- Job: a hand-turned bolt that pulls a clamp bar down towards a battery tray.
- Datum: top of the bar's seat, on the bolt axis.
- Seat: 3.5 mm thick, 15 mm bore with a 0.8 mm chamfer at its top. Two spring fingers below it end 13.5 mm under datum, 13.7 mm apart at their barbs. They may spread 0.5 mm each and should hold the bolt captive, free to turn.
- Threaded boss: 15 x 2 mm, minor bore 12.8 mm, 12 mm deep and open below. Its mouth is 175.5 to 195.4 mm under datum, the deck 32 mm below the mouth.
- Grip: a hollow cap, spin-welded to the rim of the bolt's flange, with a 20.2 mm bore and an inner step 3.5 mm above its rim. The rim must clear the seat by 0.5 mm. It passes 1.5 N m and closes the top.
- Tension: 200 N rated, 310 N tightened hard, 600 N briefly, each with a bending moment of 8.5 mm times the force at the seat.
- Salt water, -20 to 60 °C, beside live posts.
- The shop refuses parts that cool for over two minutes.
- 120,000 a year.

Salt and live posts rule out plain steel, so the bolt is injection moulded in polypropylene with 30% glass. Solid, it would cool too slowly. Two tapered pins therefore core it from the ends, 7.5 mm across where they meet and 9.3 mm at the mouths.

The 12.5 mm shank slides through the boss's minor bore. Its thinnest section, just under the neck, has 57 mm² and a modulus of 136 mm³: 310 / 57 + 310 x 8.5 / 136 = 25 MPa.

A length of 207 mm leaves the tip 0.5 mm off the deck at the lowest setting and still puts 11.6 mm in the boss at the highest. The thread zone is 27.5 mm long and 14.7 mm across, 0.3 mm under the boss's size.

The 20.5 mm flange, 4 mm thick, bears on the seat, so the joint with the grip carries no clamp force. A 14.7 mm neck centres the bolt. A bead 13.8 mm down catches the fingers with 0.3 mm of play.

CAD program (build123d, mm):

```python
"""Wing bolt."""

from math import radians, tan
from build123d import *

DRAFT = 1
PLATE = 3.5
EDGE_R = 0.8
FINGER_L = 10
LAND = 0.4
CATCH_ANGLE = 60
LEAD_ANGLE = 30
SHANK_D, TIP_CHAMFER = 12.5, 1.5
BOLT_L = 207
THREAD_D, THREAD_L = 15, 27.5
PLAY = 0.3  # running allowance, taken off the bolt's thread, neck and bead
NECK_L = PLATE  # centres the bolt in its seat
FLANGE_D, FLANGE_T = 20.5, 4  # bears on the seat, so that no weld carries the pull
BORE_D, BORE_DRAFT = 7.5, 0.5  # too thick to mould solid, the bolt is cored from both ends and closed by its head
CREST_R = (THREAD_D - PLAY) / 2
CATCH, LEAD, LEAN = (tan(radians(angle)) for angle in (CATCH_ANGLE, LEAD_ANGLE, DRAFT / 2))


def bore_pins(beyond=0):
    """The two pins that core the bolt from its ends; they meet and steady each other in the middle."""
    pins = []
    for way in (1, -1):
        with BuildPart() as pin:
            with BuildSketch(Plane.XY.offset((FLANGE_T - BOLT_L) / 2)):
                Circle(BORE_D / 2)
            extrude(amount=way * ((FLANGE_T + BOLT_L) / 2 + beyond), taper=-BORE_DRAFT)
        pins.append(pin.part)
    return pins


shank, runout = SHANK_D / 2, THREAD_L - BOLT_L
step, bead = CREST_R - shank, -PLATE - FINGER_L - PLAY
with BuildPart() as bolt:
    # thread, shank, bead, neck and flange
    with BuildSketch(Plane.XZ) as section:
        Polygon((0, -BOLT_L), (CREST_R - TIP_CHAMFER, -BOLT_L), (CREST_R, TIP_CHAMFER - BOLT_L), (CREST_R, runout),
                (shank, runout + step / CATCH), (shank, bead - LAND - step / LEAD), (CREST_R, bead - LAND),
                (CREST_R, bead), (shank, bead + step / CATCH), (shank, -NECK_L - step / LEAD), (CREST_R, -NECK_L),
                (CREST_R, 0), (FLANGE_D / 2, 0), (FLANGE_D / 2, FLANGE_T), (0, FLANGE_T), align=None)
        fillet(section.vertices().filter_by_position(Axis.X, shank - PLAY, shank + PLAY), EDGE_R)
        fillet(section.vertices().sort_by_distance((CREST_R, 0))[0], EDGE_R)
    revolve()
    add(bore_pins(), mode=Mode.SUBTRACT)

result = bolt.part
```
